- Joins the two levers of small hand pliers and is their pivot. One lever stays fast to it; the other swings 25° and must never be clamped.
- Datum: the pivot axis, with z = 0 in the joint plane; sizes in mm.
- Fast lever: inner face at z = 0.01, hole 4, countersink 90° and 8 across at its outer face, z = 3.5.
- Swinging lever: inner face at z = −0.01, hole 5, countersink 90° and 8 across at its outer face, z = −3.5.
- Nothing may stand proud of either outer face.
- Worst shear between the levers is 1,630 N. The jaw tips, 39 mm away, should rock by no more than 0.3 mm.
- Indoor use, damp hands, a film of oil.
- 200,000 a year.

The joint must be tight in one lever and free in the other, so the shank has two diameters. It is 4 mm in the fast lever and 4.98 mm in the swinging one, which leaves 0.02 mm of running play.

The step between them lies at z = 0.01 and bears on the fast lever's inner face. It takes the force of setting, so the 0.02 mm between the levers stays open. Both ends are 90° cones, 8 mm across, that fill the countersinks and finish flush.

The weakest section is the 4 mm part, right at that step: 1,630 N over 12.6 mm² is 130 MPa. Low-carbon heading steel C10C bears that and is soft enough for its tail to be spun over in the joint. The blank is cold headed, ground where it fits and runs, and blackened.

The model, in OpenSCAD:

```openscad
// Rivet. As set, flush at both ends: the shoulder bears on the fast lever, so the swinging lever stays free.

$fn = 96;

HEAD_T = 7;
JOINT_GAP = 0.02;  // all the end float of the joint
// holes in the fast and the swinging lever
FAST_D = 4;
RUN_D = 5;
RUN_PLAY = 0.02;
RIVET_HEAD_D = 8;

top = HEAD_T / 2;
rim = RIVET_HEAD_D / 2;
run = (RUN_D - RUN_PLAY) / 2;
fast = FAST_D / 2;

module rivet() {
    rotate_extrude()
        polygon([
            [0, -top], [rim, -top], [run, -top + rim - run], [run, JOINT_GAP / 2],
            [fast, JOINT_GAP / 2], [fast, top - rim + fast], [rim, top], [0, top]
        ]);
}

rivet();
```
